The overload sensor of a 10 A breaker pole is a strip that the load current heats and bends.

Its root is welded under a steel foot 7 mm wide and about 4 mm long; the datum is the root's rear edge. A latch feeler waits 27.7 mm forward, 0.7 mm above the strip's upper face. It has to be lifted until the strip has risen 1.9 mm in all, which trips the breaker. That should happen at about 13 A, lasting; 11.3 A must not trip it. Pushing the latch takes about 0.6 N.

A flexible braid of 1.5 mm² takes the current off near 25 mm. An insulating floor lies 1.6 mm below the upper face. Side room is 15 mm, and the strip may run on to 33 mm; but from 27 mm on, the latch's limb that carries the feeler passes on one side, 2.1 mm from the strip's centre line. A screw at the foot trims the height. Losses count: keep to about 0.5 W at 10 A. 600,000 a year.

Clad strip is bought to thickness, so one blanking step makes the part. The layer that expands more, MnCuNi on FeNi36, faces down, and the strip bends up when hot.

The strip is 0.5 mm thick and 8 mm wide up to 24 mm from the root. Some 21 mm lie between weld and braid, so at 1.1 ohm mm²/m the resistance is 1.1 × 0.021 / (8 × 0.5) = 0.0058 ohm; 10 A gives 10² × 0.0058 = 0.58 W and 13 A gives 0.98 W. That is slightly over the 0.5 W aimed at; a wider strip would lose less but also run cooler and lift less, so I keep 8 mm. With nearly 24 mm free between foot and feeler it rises roughly 0.023 mm per kelvin. The latch's 0.6 N bends it back by about 0.2 mm, so the 1.9 mm takes 2.1 mm of free lift, a rise of about 90 K; I expect just that 2.1 mm at 13 A, with nothing to spare, to be proved by test.

At the braid, from 24 to 26 mm, the strip narrows to 3.2 mm, so that its end clears the latch's limb by 2.1 − 1.6 = 0.5 mm. It ends at 32 mm, 4.3 mm beyond the feeler's centre, so it stays under the feeler as it lifts. The thin strip leaves 1.1 mm of air to the floor, and its corners are rounded 0.5 mm.

CAD program (OpenSCAD, mm):

```openscad
// Bimetal. TB 20110 to DIN 1715, about 5.8 milliohm: sized to lift 2.1 mm and throw the latch at about 13 A.

$fn = 96;

bimetal_l = 32;
bimetal_neck = [24, 26];
bimetal_w = [8, 3.2];
bimetal_t = 0.5;
corner_r = 0.5;

wide = bimetal_w[0];
narrow = bimetal_w[1];

// Flat strip with these [distance from its root, width].
module leaf(stations) {
    linear_extrude(height = bimetal_t)
        offset(r = corner_r) offset(delta = -corner_r)      // outer corners
            offset(r = -corner_r) offset(delta = corner_r)  // inner corners
                polygon(concat(
                    [for (s = stations) [-s[1] / 2, -s[0]]],
                    [for (i = [len(stations) - 1 : -1 : 0]) [stations[i][1] / 2, -stations[i][0]]]
                ));
}

leaf([[0, wide], [bimetal_neck[0], wide], [bimetal_neck[1], narrow], [bimetal_l, narrow]]);
```
